A turning drum in a pipe crawler films welds through a side window on +x. This part holds the camera and the circuit board. z = 0 is the drum's middle.

- Stands on the end cap at z −43: M3 screws at x 16.5, y ±25.
- Steadied by the shell (85 mm bore): radial M3 screws at z −6, at 65° and 295°.
- Camera: 12 mm barrel through x 16.5, y −18, z 20, aimed 25° from +x toward +y. An M3 set screw from the +z end enters its notch.
- Lamp plug passes through an 8 mm hole at y 17, z 20.
- Board on four M2.5 standoffs on the −x side: y ±24, z −4.6 and 29.4.
- It turns round a fixed 23 mm spine, a fixed 49 mm gear from z −32.5 to −28.5, a 36 mm slip ring from z −24 to −11, and leads that reach 12.8 mm from the axis just above that ring.
- The window wall lies at x 21 and the shell's end at z 34; a 32 mm bearing round the spine stands out of that end to z 32.8.

Ten a year.

Spine and window wall leave a slot from x 11.5 to 21. An upright plate 8 mm thick, from x 12.5 to 20.5, fits there with 1 mm and 0.5 mm to spare. Its top, at z 32.4, stays 0.4 mm clear of the bearing. It is milled from 6061 plate.

The slip ring is wider than that slot, so below z −9 the plate becomes two legs, 6 mm wide and 44 mm apart, each with an M3 thread in its foot. Their inner corners lie 25.3 mm from the axis and pass the gear with 0.8 mm to spare. A groove 12 mm wide and 1.5 mm deep lets the plate turn past the fixed leads with about 1 mm of air. Ears at z −6 reach the shell and stop the tall plate from rocking.

The camera sits in a slanted bore of 12.05 mm. A hole from the top edge takes its set screw, so roll and depth are fixed without adjustment. An opening of 17 × 30 mm lies between the camera's bore and the lamp's hole; beside the slanted bore only 1 mm of wall is left at one face, which is the plate's weak spot. Four holes take the standoffs.

The model, in build123d:

```python
"""Camera bench."""

import math
from build123d import *

PITCH = {2: 0.4, 2.5: 0.45, 3: 0.5, 4: 0.7, 5: 0.8, 6: 1, 8: 1, 16: 1, 20: 1}


def polar(r, angle):
    return Vector(r * math.cos(math.radians(angle)), r * math.sin(math.radians(angle)))


DRUM_L = 92
DRUM_BORE = 85
END = DRUM_L / 2
FLOOR = END - 3
DRUM_SCREWS = (65, 180, 295)
CAMERA_EARS = -6
BENCH_X, BENCH_W, BENCH_Z, BENCH_LEG = (12.5, 20.5), 56, (-9, 32.4), 6
BENCH_FEET = [(sum(BENCH_X) / 2, y * (BENCH_W - BENCH_LEG) / 2) for y in (-1, 1)]
BOARD_Z = 12.4
BOARD_HOLES = [(x, y) for x in (-24, 24) for y in (-17, 17)]
LEAD_RELIEF_W, LEAD_RELIEF_DEEP = 12, 1.5  # bench and scan board turn clear of the slip ring's fixed leads
CAMERA_AT = (-18, 20)
CAMERA_ANGLE = 25
CAMERA_D = 12
LAMP_LEAD_D = 8
WINDOW_Z = 20
LED_OPENING = (17, 8.2, 15.2)
LED_AT = (LED_OPENING[0], WINDOW_Z)
UP, DOWN = (Align.CENTER, Align.CENTER, Align.MIN), (Align.CENTER, Align.CENTER, Align.MAX)
FLIP = Rot(180, 0, 0)


def radial(angle, r, z):
    """A place on a round, with its z pointing outward."""
    return Rot(0, 0, angle) * Pos(r, 0, z) * Rot(0, 90, 0)


def drilled(d, depth, lead_in=0):
    Cylinder(d / 2, depth, align=DOWN, mode=Mode.SUBTRACT)
    if lead_in:
        Cone(d / 2, d / 2 + lead_in, lead_in, align=DOWN, mode=Mode.SUBTRACT)


def tapped(d, depth):
    """A blind thread, with the tap drill three pitches deeper."""
    drilled(d, depth)
    drilled(d - PITCH[d], depth + 3 * PITCH[d])


def inside_corners(sketch):
    """The corners of an outline that a cutter leaves round."""
    face = sketch.faces()[0]
    probes = [polar(0.05, 7 + 15 * k) for k in range(24)]
    return [v for v in face.outer_wire().vertices() if sum(face.is_inside(Vector(v) + p) for p in probes) > 13]


def sight(at, angle=0):
    """On the bench: the middle of the camera's bore or the lamp's hole, with z along its axis."""
    return Pos(sum(BENCH_X) / 2, *at) * radial(angle, 0, 0)


def bench_features(optics=(), ears=None):
    """The upright plate that stands on the cap and carries optics and boards."""
    half, back = BENCH_W / 2, Plane.YZ.offset(BENCH_X[0])
    with BuildSketch() as outline:
        with Locations((0, (BENCH_Z[1] - FLOOR) / 2)):
            Rectangle(BENCH_W, BENCH_Z[1] + FLOOR)
        if ears is not None:
            with Locations((0, ears)):
                Rectangle(DRUM_BORE, 8)
            fillet(inside_corners(outline.sketch_local), 3.2)
        with Locations((0, BENCH_Z[0] - 30)):
            RectangleRounded(2 * (half - BENCH_LEG), 60, 5, mode=Mode.SUBTRACT)
        with Locations((0, BOARD_Z)):
            RectangleRounded(17, 30, 5, mode=Mode.SUBTRACT)
    extrude(back * outline.sketch, BENCH_X[1] - BENCH_X[0], dir=(1, 0, 0))
    Cylinder(DRUM_BORE / 2 - 0.1, DRUM_L, mode=Mode.INTERSECT)
    with Locations(*[Pos(x, y, -FLOOR) * FLIP for x, y in BENCH_FEET]):
        tapped(3, 6)
    with Locations(*[radial(0, BENCH_X[1], BOARD_Z + z) * Pos(0, y) for y, z in BOARD_HOLES]):
        drilled(2.5, 8)
    if ears is not None:
        with Locations(*[radial(a, DRUM_BORE / 2, ears) for a in DRUM_SCREWS[::2]]):
            tapped(3, 6.4)
    if optics:
        with Locations((BENCH_X[0], 0, BENCH_Z[0])):
            Box(2 * LEAD_RELIEF_DEEP, LEAD_RELIEF_W, BOARD_Z - BENCH_Z[0], align=UP, mode=Mode.SUBTRACT)
    for at, angle, d in optics:
        with Locations(sight(at, angle) * Pos(0, 0, 12)):
            drilled(d + 0.05, 24)
        with Locations((sum(BENCH_X) / 2, at[0], BENCH_Z[1])):
            drilled(3, BENCH_Z[1] - at[1])


with BuildPart() as bench:
    bench_features([(CAMERA_AT, CAMERA_ANGLE, CAMERA_D)], CAMERA_EARS)
    with Locations(sight(LED_AT) * Pos(0, 0, 6)):
        drilled(LAMP_LEAD_D, 12)

result = bench.part
```
